A robot's base joint must turn 185° each way and then stop hard. A dog on the turning side pushes this swinging part over against one of two fixed lugs. Dimensions start at its pivot, with the joint's axis 405 mm away.

- Pivot: a fixed post 40 mm across and 20.9 mm high, under a 50 mm washer.
- Dog: a urethane-sleeved pin, 56 mm across, moving on a 280 mm radius round the joint's axis. The sleeve starts 3.9 mm above the post's foot. Right under it the pin has a steel bead, 41.5 mm across and 3 mm high, level with this part.
- At the stop, 185.5° either way, the dog's centre is 129 mm from the pivot, 12° off the line to the joint's axis.
- Each lug has a flat face 32 mm from the pivot's centre, at 25.8° to that line. It bears from about 18 to 52 mm along.
- The joint's motor can push with 9.7 kN m. The part must stand that, but give way before the dog in a faster overrun.
- It must never jam end-on against the dog.

The load must bend this piece before it harms anything dearer, so it is a soft plate of S355, laser-cut and cheap to renew.

Its outline is a belt round two circles: 32 mm radius at the pivot and 8 mm at the nose, 198 mm apart. The flanks taper 7° each, which fills the angle between lug and dog. The nose reaches 206 mm. With the pawl near the middle, that is well across the dog's path, and the dog meets a flank. With the pawl left on the lug at the side the dog comes from, the dog meets the round of the nose, 61° off the pawl's axis. That push has a lever of 198 × sin 61° = 173 mm about the pivot and swings the pawl over, so it doesn't jam.

At 9.7 kN m the sleeve squeezes, at worst by 7 mm until the steel bead bears, and the dog goes on to 187.7°. It then presses with 9,700 / 0.190 = 51 kN, acting 67 mm beyond the lug's end. There the pawl is 51 mm wide and 20 thick: 51,000 × 67 / (20 × 51² / 6) = about 395 MPa, over the 345 MPa yield at this thickness. The outer 4 mm of each edge yields and the pawl takes a slight set, but it holds: it folds at about 4.5 kN m in the section, or 13 kN m at the joint.

The 20 mm plate leaves 0.9 mm under the washer. The 40.4 mm hole turns freely on the post.

The part in CadQuery (millimetres):

```python
"""Stop pawl."""

import math
import cadquery as cq


def polar(radius, angle):
    return radius * math.cos(math.radians(angle)), radius * math.sin(math.radians(angle))


PAWL_LONG = 198
PAWL_R = 32
PAWL_NOSE_R = 8
PAWL_THICK = 20
PAWL_POST = 40
PAWL_PLAY = 0.4

# Where the straight flanks touch the two round ends
angle = math.degrees(math.acos((PAWL_R - PAWL_NOSE_R) / PAWL_LONG))
root_x, root_y = polar(PAWL_R, angle)
nose_x, nose_y = polar(PAWL_NOSE_R, angle)

result = (
    cq.Workplane("XY")
    .moveTo(root_x, -root_y)
    .lineTo(PAWL_LONG + nose_x, -nose_y)
    .threePointArc((PAWL_LONG + PAWL_NOSE_R, 0), (PAWL_LONG + nose_x, nose_y))
    .lineTo(root_x, root_y)
    .threePointArc((-PAWL_R, 0), (root_x, -root_y))
    .close()
    .extrude(PAWL_THICK)
    .faces(">Z")
    .workplane(origin=(0, 0, PAWL_THICK))
    .hole(PAWL_POST + PAWL_PLAY)
)
```
